Two forward cameras measure distance together, from behind the clear windscreen pane of a driverless car. They need a common mount that also keeps reflections off the pane.

- Camera axes: level, straight ahead, 110 mm apart, 926 mm above ground.
- Each camera has a 24 mm barrel, 16 mm long, on a 44 mm flange. Two 2.9 × 9.5 mm tapping screws sit 35 mm apart.
- The pane's inner face is about 26 mm ahead of the flanges. It leans and curves; surface data are supplied.
- Each camera must see at least 110° across.
- The mount is carried by the pane only. The cameras are fitted from behind.
- The spacing must not change in service.
- Quantity: 40 a year.

Distance is worked out from the spacing of the cameras, so both sit in one piece, joined by a web 22 mm high that reaches up to the pane. One piece can't slip, but it does grow: PA12 gains about 0.1 mm per metre and kelvin, so 40 K widens the 110 mm by 0.44 mm, and distances then read 0.4% short. The spacing misses its need by that much. The angle can suffer more: the polycarbonate pane gains only 0.07 mm per metre and kelvin, so 0.31 mm where the mount gains 0.44 mm. Held at the pane and free at the flanges 26 mm behind it, the mount can bend and turn the cameras toward each other by 0.13/26, about 0.3°; 5 m would then read as 6.5 m. So the mount carries a temperature sensor, and the cameras must be calibrated cold, warm and hot once it is bonded to the pane, for the computer to correct both spacing and angle. A 4 mm hole in the back of the web, midway between the cameras, takes a 3 mm thermistor bead; it is 14 mm deep, about half way to the pane, and the bead is glued in. The electrical designer is asked for its two-wire lead and for an input that the computer can read. This corrects the distances, but the spacing itself still changes. Even an aluminium mount would gain 0.1 mm, so the lead engineer has to decide whether a corrected spacing will do.

Each camera has its own dark chamber. It starts 37 mm wide and opens at 45° to both sides, so at the pane it is about 66 mm wide. Seen from the lens tip, some 11 mm behind the pane, that leaves well over the required 110°. The height stays at 36 mm: opening upward as well would only let in more sky.

The walls are 4 to 5 mm thick and end on the pane's own curve, which gives the adhesive an even line. Behind, a 12 mm floor has a 24.8 mm bore for each barrel and 2.3 mm pilot holes, 9 mm deep.

Black PA12, printed from powder, suits 40 pieces a year. The chambers widen toward the pane and would draw from a two-part mould, but so few pieces would not pay for one, and the 12 mm floor would sink as it cooled.

The model, in build123d:

```python
"""Stereo hood, modelled at its place in the car: z is the height above ground, the nose points to -x, and x = 0 lies midway between the axles."""

import functools
import math
from bisect import bisect
from build123d import *

LEFT, RIGHT = -1, 1
SIDES = (LEFT, RIGHT)
UP = (Align.CENTER, Align.CENTER, Align.MIN)
SIDE_LINE = ((60, 466), (230, 480), (420, 499), (560, 497), (720, 478), (870, 453), (980, 428), (1150, 372))  # z, half width
PLAN_LINE = ((-1050, 70), (-700, 32), (-400, 9), (0, 0), (300, 8), (600, 43), (1000, 125))  # x, taper of the side
ROOF_LINE = ((-760, 955), (-640, 1020), (-540, 1058), (-340, 1100), (0, 1121), (275, 1115), (400, 1100), (500, 1066), (590, 1010), (700, 915), (800, 810))  # x, z
FRONT_LINE = ((60, -925), (150, -950), (250, -962), (340, -943), (450, -880), (540, -818), (620, -772), (740, -712), (810, -670), (890, -636), (960, -624), (1030, -628), (1160, -640))  # z, x
BACK_LINE = ((60, 835), (230, 872), (330, 877), (435, 856), (530, 814), (640, 752), (750, 682), (950, 545))  # z, x
FRONT_CROWN = ((60, 30), (300, 32), (450, 55), (600, 100), (740, 112), (950, 84), (1160, 100))  # z, how far the front falls back at CROWN_AT
CROWN_AT, ROOF_CROWN, BACK_CROWN = 400, 24, 24
SOFFIT_X, SOFFIT_Z, SOFFIT_SLOPE = 664, 775, 47  # underside of the roof's rear overhang
LEDGE_Z, LEDGE_RISE, LEDGE_OUT, LEDGE_HALF = 205, 44, 17, 350
SHOULDER_BLEND, BRIM_BLEND, CORNER_BLEND, OVERHANG_BLEND, WING_BLEND = 125, 34, 170, 70, 85
BRIM_CHAMFER, BRIM_RUN_OUT = 30, (-560, -260)  # the facet over the windscreen, and the x between which it fades
FRONT_ARCH, REAR_ARCH = (-688, 222, 266), (682, 228, 256)  # x, z, radius
FRONT_WING, REAR_WING = (-668, 246), (600, 274)  # x, z of the axis that each wing is turned about
FRONT_WING_LINE = ((120, 195), (260, 256), (340, 295), (410, 330), (470, 339), (560, 314))  # y, radius
REAR_WING_LINE = ((150, 155), (250, 240), (320, 298), (390, 345), (450, 361), (560, 340))
WING_Y, ARCH_LIP, WING_FLARE = 550, 16, 0.8
FRONT_TUCK, REAR_TUCK = (32, 0.45), (38, 0)  # how far each arch draws in at its ends, and the lean of its widest line
WALL, BOND = 3, 0.15  # panel wall, and the adhesive line between lapped panels
INNER = (WALL + BOND, 2 * WALL + BOND)
BACKING = (INNER[1] + BOND, INNER[1] + BOND + WALL)  # depths of the clear pane's two faces under the body's skin
HEADLAMP_AT, TAIL_LAMP_AT = (-255, 470), (-355, 632)
POD_FRONT_LINE = ((1060, -338), (1140, -332), (1200, -314), (1250, -282), (1320, -205))  # z, x
POD_PLAN_LINE = ((-380, 152), (-280, 194), (-120, 241), (20, 259), (150, 235), (300, 163))  # x, half width
POD_TOP_LINE = ((-380, 1274), (-150, 1286), (50, 1278), (200, 1258), (300, 1236))  # x, z
POD_BACK, POD_FOOT, POD_DRAFT = 256, 1108, 0.09
POD_SCOOP = 7
POD_CAMERA_Y = 78
POD_CAMERA_Z = 1190
VISOR_CAMERA_Z, STEREO_CAMERA, REAR_CAMERA_Z = 807, (55, 926), 975
HOOD_WEB = 22  # between the hoods of a pair of cameras, up to the pane
SENSOR_HOLE = (4, 14)  # in the back of that web, for a temperature sensor: diameter, depth
CAMERA = (24, 44, 35)
CAMERA_L = 16


def fair(rows):
    """A natural cubic spline through rows (a, b), straight beyond its ends; gives the value and the slope."""
    a, b = zip(*rows)
    h = [q - p for p, q in zip(a, a[1:])]
    rise = [(q - p) / step for p, q, step in zip(b, b[1:], h)]
    bow = [0.0] * len(a)
    for _ in range(40):
        for i in range(1, len(a) - 1):
            bow[i] = (3 * (rise[i] - rise[i - 1]) - h[i - 1] * bow[i - 1] - h[i] * bow[i + 1]) / (2 * (h[i - 1] + h[i]))

    def line(at):
        i = min(max(bisect(a, at) - 1, 0), len(h) - 1)
        t = min(max(at - a[i], 0), h[i])
        start, twist = rise[i] - h[i] * (2 * bow[i] + bow[i + 1]) / 3, (bow[i + 1] - bow[i]) / (3 * h[i])
        slope = start + t * (2 * bow[i] + 3 * t * twist)
        return b[i] + t * (start + t * (bow[i] + t * twist)) + slope * (at - a[i] - t), slope

    return line


side_line, plan_line, roof_line, front_line, back_line, front_crown = map(fair, (SIDE_LINE, PLAN_LINE, ROOF_LINE, FRONT_LINE, BACK_LINE, FRONT_CROWN))
front_wing_line, rear_wing_line = map(fair, (FRONT_WING_LINE, REAR_WING_LINE))
pod_front_line, pod_plan_line, pod_top_line = map(fair, (POD_FRONT_LINE, POD_PLAN_LINE, POD_TOP_LINE))


def past(value, line):
    """Distance beyond a faired line, square to it."""
    return (value - line[0]) / math.hypot(1, line[1])


def rounded(a, b, width):
    """The corner between two faces, rounded over that width."""
    return max(a, b) + max(width - abs(a - b), 0) ** 3 / (6 * width * width)


def blended(a, b, width):
    """Two bodies joined by a hollow blend of that width."""
    return -rounded(-a, -b, width)


def ease(value, start, end):
    t = min(max((value - start) / (end - start), 0), 1)
    return t * t * (3 - 2 * t)


def wing(x, y, z, arch, centre, line, tuck):
    """A wing: a barrel about y, faced off by the arch's flat lip and the flare round it."""
    out, y_face = math.hypot(x - arch[0], z - arch[1]) - arch[2], y - WING_Y + tuck[0] * ((x - arch[0] - tuck[1] * (z - arch[1])) / arch[2]) ** 2
    face = rounded(y_face, (y_face + WING_FLARE * (out - ARCH_LIP)) / math.hypot(1, WING_FLARE), 20)
    return rounded(face, past(math.hypot(x - centre[0], z - centre[1]), line(y)), 34)


def body_skin(x, y, z):
    """How far a point lies outside the body: side, roof, front and back faces rounded into a cabin, with four wings blended on."""
    y = abs(y)
    crown = (y / CROWN_AT) ** 2
    ledge = LEDGE_OUT * ease(z + 60 * ease(abs(x), LEDGE_HALF - 70, LEDGE_HALF + 90), LEDGE_Z + LEDGE_RISE / 2, LEDGE_Z - LEDGE_RISE / 2)
    side = past(y + plan_line(x)[0] - ledge, side_line(z))
    roof = past(z, roof_line(x)) + ROOF_CROWN * crown
    roof += (z - POD_FOOT - roof) * ease((abs((x + 30) / 330) ** 3 + (y / 280) ** 3) ** (1 / 3), 1.45, 1)  # the pod's flat seat
    if x < 0:
        front = -past(x - front_crown(z)[0] * crown, front_line(z))
        wall = rounded(side, front, CORNER_BLEND)
        cabin = rounded(wall, roof, BRIM_BLEND + (SHOULDER_BLEND - BRIM_BLEND) * ease(x, -640, -150))
        cabin = rounded(cabin, (wall + roof + BRIM_CHAMFER * (1 - ease(x, *BRIM_RUN_OUT))) / math.sqrt(2), 12)
    else:
        slope = math.radians(SOFFIT_SLOPE)
        soffit = (x + BACK_CROWN * crown - SOFFIT_X) * math.sin(slope) - (z - SOFFIT_Z) * math.cos(slope)
        back = blended(past(x + BACK_CROWN * crown, back_line(z)), soffit, 26)
        cabin = rounded(rounded(side, roof, SHOULDER_BLEND), back, OVERHANG_BLEND)
    sizes = (FRONT_ARCH, FRONT_WING, front_wing_line, FRONT_TUCK) if x < 0 else (REAR_ARCH, REAR_WING, rear_wing_line, REAR_TUCK)
    return blended(cabin, wing(x, y, z, *sizes), WING_BLEND * (1 - 0.75 * ease(z, 520, 230) * ease(abs(x), 500, 700)))


def pod_skin(x, y, z):
    """How far a point lies outside the pod, which has a shallow scoop ahead of each side camera."""
    y, lean = abs(y), POD_DRAFT * (z - POD_FOOT)
    scoop = POD_SCOOP * ease(z, 1250, 1090) * ease(x, -195, -160) * ease(x, -10, -130)
    side = past(y + lean + scoop, pod_plan_line(x))
    front = -past(x - y * y / 1500, pod_front_line(z))
    back = x + lean + y * y / 2200 - POD_BACK
    return rounded(rounded(side, max(front, back), 70), past(z + y * y / 3200, pod_top_line(x)), 48 + 30 * ease(x, -150, -290))


def hit(skin, start, way, reach=None):
    """Where a line from inside leaves the skin: the distance, the point and the outward normal."""
    at = lambda t: skin(start[0] + t * way[0], start[1] + t * way[1], start[2] + t * way[2])
    t = reach or next(t for t in range(0, 2000, 10) if at(t) > 0)
    while abs(off := at(t)) > 1e-3:
        t -= min(max(off / max((at(t + 0.1) - off) * 10, 0.2), -20), 20)
    x, y, z = (s + t * w for s, w in zip(start, way))
    return t, Vector(x, y, z), Vector(skin(x + 0.01, y, z) - off, skin(x, y + 0.01, z) - off, skin(x, y, z + 0.01) - off).normalized()


def steps(start, end, count):
    return [start + (end - start) * k / (count - 1) for k in range(count)]


def patch(skin, plane, spans, pitch=12):
    """Parallel sections of the skin, seen square to a plane inside it. A span (v, first u, last u) is one section in that plane."""
    first, last = (fair([(span[0], span[k]) for span in spans]) for k in (1, 2))
    points = round(max(span[2] - span[1] for span in spans) / pitch) + 1
    rows, way, across, up = [], tuple(plane.z_dir), plane.x_dir, plane.y_dir
    for v in steps(spans[0][0], spans[-1][0], round((spans[-1][0] - spans[0][0]) / pitch) + 1):
        rows.append([])
        reach, foot = None, plane.origin + up * v
        for u in steps(first(v)[0], last(v)[0], points):
            reach, *spot = hit(skin, tuple(foot + across * u), way, reach)
            rows[-1].append(spot)
    return rows


def section_lines(rows, depth):
    """The sections as splines at a depth under the skin; the first and the last stay in their planes."""
    lines = []
    for row in rows:
        points = [p - n * (depth(p) if callable(depth) else depth) for p, n in row]
        if row is rows[0] or row is rows[-1]:
            first, middle, last = row[0][0], row[len(row) // 2][0], row[-1][0]
            square = (middle - first).cross(last - first).normalized()
            points = [p - square * (p - first).dot(square) for p in points]
        lines.append(Edge.make_spline(points, parameters=list(range(len(points)))))
    return lines


def prism(plane, face, start, end):
    return Solid.extrude(face.moved(plane.offset(start).location), plane.z_dir * (end - start))


def facing(point, normal, along=(0, 1, 0)):
    """A plane at a point, with its x as near as can be to a direction."""
    normal, along = Vector(normal).normalized(), Vector(along)
    return Plane(point, along - normal * along.dot(normal), normal)


def on_front(y, z, skin=body_skin):
    return hit(skin, (-700 if z < 580 else 0, y, z), (-1, 0, 0))[1:]


def on_back(y, z, skin=body_skin):
    return hit(skin, (700 if z < 560 else 100, y, z), (1, 0, 0))[1:]


def slot_face(length, width):
    with BuildSketch(mode=Mode.PRIVATE) as sketch:
        SlotOverall(length, width)
    return sketch.face()


def skin_face(plane, width, height, depth, skin=body_skin):
    """The skin at a depth, over a rectangle on a plane inside it."""
    sections = patch(skin, plane, [(v, -width / 2, width / 2) for v in (-height / 2, height / 2)], 8)
    return Shell.make_loft([Wire([line]) for line in section_lines(sections, depth)]).face()


def beyond(plane, width, height, depth, skin=body_skin, way=1):
    """All that lies outside the skin there, or inside it: this shapes the face by which a fitting is bonded."""
    return Solid.extrude(skin_face(plane, width, height, depth, skin), plane.z_dir * 120 * way)


def camera_seat(place, sizes=CAMERA):
    """Bore and two pilot holes for a camera or lamp, in the part being built."""
    with Locations(place):
        Cylinder(sizes[0] / 2 + 0.4, 120, align=UP, mode=Mode.SUBTRACT)
        with GridLocations(sizes[2], 0, 2, 1):
            Cylinder(1.15, 9, align=UP, mode=Mode.SUBTRACT)


@functools.cache
def hooded():
    """The flange of each camera and lamp that looks through a pane."""
    ahead = lambda y, z, skin=body_skin: facing(on_front(y, z, skin)[0], (-1, 0, 0)).offset(-36)
    return {"visor": [ahead(0, VISOR_CAMERA_Z)], "stereo": [ahead(side * STEREO_CAMERA[0], STEREO_CAMERA[1]) for side in SIDES],
            "rear": [facing(on_back(0, REAR_CAMERA_Z)[0], (1, 0, 0)).offset(-50)], "pod": [ahead(side * POD_CAMERA_Y, POD_CAMERA_Z, pod_skin).offset(5) for side in SIDES],
            "headlamp": [ahead(*HEADLAMP_AT).offset(-20)], "tail lamp": [facing(on_back(*TAIL_LAMP_AT)[0], (1, 0, 0)).offset(-56)]}


def flared(place, d, start, end, flare):
    """A round tube's outside or inside, which widens to both sides by that slope."""
    return Solid.make_loft([place.offset(z) * slot_face(d + 1 + 2 * flare * (z - start), d).outer_wire() for z in (start, end)], ruled=True)


name = "stereo"
length = 38
flare = 1
depth = BACKING[1]
skin = body_skin
sizes = CAMERA

places, d, floor = hooded()[name], sizes[1] + 2, CAMERA_L - 4
middle, span = facing((places[0].origin + places[-1].origin) / 2, places[0].z_dir), (places[0].origin - places[-1].origin).length
outsides, insides = ([flared(place, width, start, length, flare) for place in places] for width, start in ((d, floor - 1), (d - 10, floor)))
with BuildPart() as part:
    add([*outsides, *(prism(place, slot_face(d + 1, d), 0, floor - 1) for place in places)])
    if span:
        with Locations(middle):
            Box(span, HOOD_WEB, length, align=UP)
            Cylinder(SENSOR_HOLE[0] / 2, SENSOR_HOLE[1], align=UP, mode=Mode.SUBTRACT)
    for place in places:
        camera_seat(place, sizes)
    add(insides, mode=Mode.SUBTRACT)
    add(beyond(middle.offset(-20), span + d + 2 * flare * (length - floor) + 24, d + 24, depth + BOND / 2, skin), mode=Mode.SUBTRACT)

result = part.part
```
